This pivot carries a swinging stop on the side of a robot's cast iron base, and must stay put although nobody can reach behind it. Measured from the floor of its blind 25 mm hole, the iron ends at 29.5 mm and the stop, which has a 28 mm bore, lies from 31 to 51 mm; it must swing freely and not come off. When the robot runs into the stop, the pin takes 22 kN across its axis at the middle of the stop's thickness. We need 100 a year for indoor use in a welding shop.

Bending where the pin leaves the iron decides the material. The load acts 41 − 29.5 = 11.5 mm out, so a 25 mm section sees 22,000 × 11.5 / (π × 25³ / 32) = 165 MPa. Tempered 42CrMo4 bears that with a good reserve for shock.

The shank is 25.08 mm, a cold press fit, with a 1 mm lead. It is driven to the floor of the hole, so the hole's depth, and not the rough cast face, sets where the head ends up. A solid shank would shut in the air of the blind hole: at the floor some 14,000 mm³ of it would be squeezed into the 35 mm³ round the lead, to about 400 bar, and push back with 20 kN; trapped oil would stop the pin short. So a 4 mm vent runs right through the pin on its axis, drilled half from each end in the same two chuckings; this hardly weakens it. The journal is 27.9 mm for free swing in the 28 bore, and starts 0.5 mm clear of the iron.

A 38 mm head, 6 thick, keeps the stop on and stands 0.5 mm off its outer face. The pin is turned from bar in two chuckings and blackened.

The part in build123d (millimetres):

```python
"""Rocker pin. Pressed to the floor of its hole, which is at z = -31; z = 0 is the stop's inner face, and the head is toward +z."""

import math
from build123d import *

LEAD = 0.5  # lead-in chamfer of seats and spigots
WIDE_SLIP = 0.1
TIGHT = 0.04
ROCKER_T = 20
ROCKER_BORE = 28
ROCKER_PIN_D = 25
ROCKER_PIN_IN = 31
ROCKER_PIN_VENT = 4  # right through on the axis; lets air and oil out of the blind hole


def outline(points):
    """A flat face through (x, y) or (x, y, corner radius) points."""
    face = Face(Wire.make_polygon([p[:2] for p in points]))
    for x, y, radius in (p for p in points if len(p) > 2 and p[2]):
        face = face.fillet_2d(radius, [v for v in face.vertices() if math.hypot(v.X - x, v.Y - y) < 1e-6])
    return face if face.normal_at().Z > 0 else -face


def spun(profile):
    """The solid of an (r, z) profile about z."""
    return Solid.revolve(outline(profile).rotate(Axis.X, 90), 360, Axis.Z)


def turn(profile, *places, mode=Mode.ADD):
    add([place * spun(profile) for place in places or [Pos()]], mode=mode)


tight, r, head = (ROCKER_PIN_D + 2 * TIGHT) / 2, (ROCKER_BORE - WIDE_SLIP) / 2, ROCKER_T + 0.5
with BuildPart() as p:
    turn([(ROCKER_PIN_VENT / 2, -ROCKER_PIN_IN), (tight - 1, -ROCKER_PIN_IN), (tight, 1 - ROCKER_PIN_IN), (tight, -1), (r - LEAD, -1), (r, LEAD - 1), (r, head), (19, head), (19, head + 5),
          (18, head + 6), (ROCKER_PIN_VENT / 2, head + 6)])

result = p.part
```
